- Guards the operator's fingers from twelve take-up levers on the front of an embroidery machine, and lets the levers reach out to their threads.
- Datum: the needle hole, needle 1 selected; x right, y back, z up, in mm.
- Levers: 2 thick, in planes x = -7.5, 7.5 … 157.5. They pivot at y = 33, z = 242; the eye, 8 across, is 85.5 from the pivot. It swings from 24 degrees above level to 20 below, up to 1,200 times a minute.
- Mounting: two upright posts, front faces at y = -17, x = -22 to -11 and 177 to 188.
- Room in height: z = 198 to 300. A thread guide is fastened over the top edge.
- Threads run close in front, so the face must not fray them.
- 200 a year.

A printed cover would suit 200 a year, but thread runs beside the face and would catch on its grain. A moulded ABS cover is smooth as it comes from the tool.

To keep that tool simple, everything opens in one direction. The cover is a shallow box, 23 mm deep with walls of about 3 mm, drafted 1.1 degrees towards its open back. The cavity itself forms the twelve slots, without slides. They are 76 mm tall, 4 mm wide in front and about 3 mm at the back, so a 2 mm lever has at least 0.5 mm on each side. The eyes always stay in front of the face. So the cover guards fingers only from what is behind it: the lever ends swing up to 16.5 mm in front of the face, and can strike a finger or trap it against the top of the box. So the cover carries a yellow self-adhesive warning sign for crushed hands (ISO 7010-W024), 15 mm high, on its front, where the operator sees it: to the right of the last thread and above the screw. It lies in a recess 0.3 mm deep, so that thread can't catch its edge. The sign holds no finger back: the operator must still stop the machine before reaching in.

Above the box a 3 mm flange rises to z = 299, where the thread guide's screws clamp it. Lower down, two hollow bosses carry M3 screws through to the posts without squeezing the box. The outer edges are rounded by up to 10 mm, and the inner ones by 1 mm or more where walls meet. Slack thread can rub on the front edges of the slots, and would fray if they were sharp, so they have a radius of 0.5 mm. The slots' corners are rounded by 1 mm, so that this radius runs all the way round.

The part in build123d (millimetres):

```python
"""Take up cover."""

from collections import namedtuple
from math import radians, sin
from build123d import *

RIGHT = (1, 0, 0)
FRONT = (0, -1, 0)
BACK = (0, 1, 0)
UP = (0, 0, 1)
LEVER_X = -7.5
NEEDLES, PITCH = 12, 15
NEEDLE_X = [PITCH * k for k in range(NEEDLES)]
CASE_LEFT = -22
CASE_RIGHT = 188
CASE_FRONT = -17
CASE_TOP = 300
CHEEK = 3
POST_X = (-16.5, 181.5)
COVER_FRONT = -40
COVER_TOP = 299
TOP_ROW = 286
TOP_SCREW_V = 8
DRAFT = 1.1
COVER_FILLET = 1
SLOT_FILLET = 0.5  # on the slots' front edges, where slack thread rubs
SIGN = [(167.6, 225), (186.4, 225), (177, 241.3)]  # recess for a warning sign 15 high, with 0.4 all round
SIGN_DEPTH = 0.3
CAP = "Cap screw"
BUTTON = "Button screw"
SUNK = "Countersunk screw"
CLEARANCE = {2.9: 3.4, 3: 3.4, 4: 4.5, 5: 5.5, 6: 6.6, 8: 9, 10: 11}
Pattern = namedtuple("Pattern", "kind d length grip seats")


def screws(kind, d, length, grip, way, points, mirrored=False):
    """Screws whose heads bear at the points and look along way; grip is what they pass before their thread."""
    seats = [(p, way) for p in points]
    return Pattern(kind, d, length, grip, seats + [((-p[0], *p[1:]), (-w[0], *w[1:])) for p, w in seats if mirrored])


TOP_GUIDE_SCREWS = screws(BUTTON, 3, 10, 4, FRONT, [(x, CASE_FRONT - 4, TOP_ROW + TOP_SCREW_V) for x in POST_X])
TAKE_UP_COVER_SCREWS = screws(CAP, 3, 30, CASE_FRONT - COVER_FRONT, FRONT, [(x, COVER_FRONT, 218) for x in POST_X])
CUT, KEEP = Mode.SUBTRACT, Mode.INTERSECT
HERE = Location()
ALONG = {"x": RIGHT, "y": BACK, "z": UP}
HANGING = (Align.CENTER, Align.CENTER, Align.MAX)


def on(point, way=UP, x=None):
    """A place whose z looks along way."""
    return Plane(point, x_dir=x or (BACK if abs(way[0]) > 0.9 else RIGHT), z_dir=way).location


def across(axis, at):
    """The sketch plane square to an axis: (y, z) for x, (x, z) for y, (x, y) for z."""
    return {"x": Plane.YZ.offset(at), "y": Plane.XZ.offset(-at), "z": Plane.XY.offset(at)}[axis]


def outline(points, plane):
    """A sketch through the points; a third number rounds that corner."""
    if sum(a[0] * b[1] - a[1] * b[0] for a, b in zip(points, [*points[1:], points[0]])) < 0:
        points = points[::-1]
    with BuildSketch(plane) as sketch:
        Polygon(*[p[:2] for p in points], align=None)
        for u, v, radius in (p for p in points if len(p) > 2 and p[2]):
            fillet(sketch.vertices().sort_by_distance((u, v, 0))[0], radius)
    return sketch.sketch


def prism(axis, start, end, points, mode=Mode.ADD):
    extrude(outline(points, across(axis, min(start, end))), abs(end - start), dir=ALONG[axis], mode=mode)


def drill(places, d, depth):
    with Locations(*places):
        Cylinder(d / 2, depth, align=HANGING, mode=CUT)


def seats(pattern, down=0, at=HERE):
    return [at.inverse() * on(p, w) * Pos(0, 0, -down) for p, w in pattern.seats]


def clear(*patterns, at=HERE):
    """Clearance holes."""
    for s in patterns:
        drill(seats(s, 0, at), CLEARANCE[s.d], s.grip)
        if s.kind == SUNK:
            with Locations(*seats(s, 0, at)):
                Cone(s.d / 2, 1.13 * s.d, 0.63 * s.d, align=HANGING, mode=CUT)


def drafted(low, high, face, back, radius=0):
    """A section that widens from its face to its back by the mould's draft."""
    more = abs(back - face) * sin(radians(DRAFT))
    return [(low, face, radius), (high, face, radius), (high + more, back), (low - more, back)]


def take_up_hollow():
    with BuildPart() as p:
        prism("x", -50, 220, [(CASE_FRONT, 203), (COVER_FRONT + 3, 205.7, 7), (COVER_FRONT + 3, 259.3, 5), (CASE_FRONT, 262.3)])
        prism("z", 190, 270, drafted(CASE_LEFT, CASE_RIGHT, COVER_FRONT + 3, CASE_FRONT), KEEP)
        left, *_, right = p.faces().sort_by(Axis.X)
        fillet([e for e in left.edges() + right.edges() if e.center().Y < CASE_FRONT - 1], COVER_FILLET)
        with Locations(*seats(TAKE_UP_COVER_SCREWS)):
            Cone(3.2, 3.7, TAKE_UP_COVER_SCREWS.grip, align=HANGING, mode=CUT)
    return p.part


def lever_slot(x):
    """What the cavity fills for one lever; it widens to the front by the mould's draft."""
    with BuildPart() as p:
        front, back = COVER_FRONT - 1, CASE_FRONT + 2
        prism("z", 200, 290, drafted(x - 1.5, x + 1.5, back, front))
        prism("x", x - 5, x + 5, [(front, 208), (front, 284), (back, 283.5), (back, 208.5)], KEEP)
        fillet([e for e in p.edges() if COVER_FRONT < e.center().Y < CASE_FRONT], COVER_FILLET)
    return p.part


with BuildPart() as p:
    prism("x", -50, 220, [(CASE_FRONT, 200), (COVER_FRONT, 203, 10), (COVER_FRONT, 262, 8), (CASE_FRONT - 3, 265, 2), (CASE_FRONT - 3, COVER_TOP - 0.1), (CASE_FRONT, COVER_TOP)])
    prism("z", 190, CASE_TOP, drafted(CASE_LEFT - CHEEK, CASE_RIGHT + CHEEK, COVER_FRONT, CASE_FRONT, 3), KEEP)
    add(take_up_hollow(), mode=CUT)
    for x in NEEDLE_X:
        add(lever_slot(x + LEVER_X), mode=CUT)
    # From the slots' straight front edges the radius runs on round each slot
    fillet([e for e in p.edges().filter_by(Axis.Z) if e.center().Y < COVER_FRONT + 0.1 and POST_X[0] < e.center().X < POST_X[1]], SLOT_FILLET)
    prism("y", COVER_FRONT - 1, COVER_FRONT + SIGN_DEPTH, SIGN, CUT)
    with Locations(*seats(TAKE_UP_COVER_SCREWS)):
        Cone(2, CLEARANCE[3] / 2, TAKE_UP_COVER_SCREWS.grip, align=HANGING, mode=CUT)
    clear(TOP_GUIDE_SCREWS)

result = p.part
```
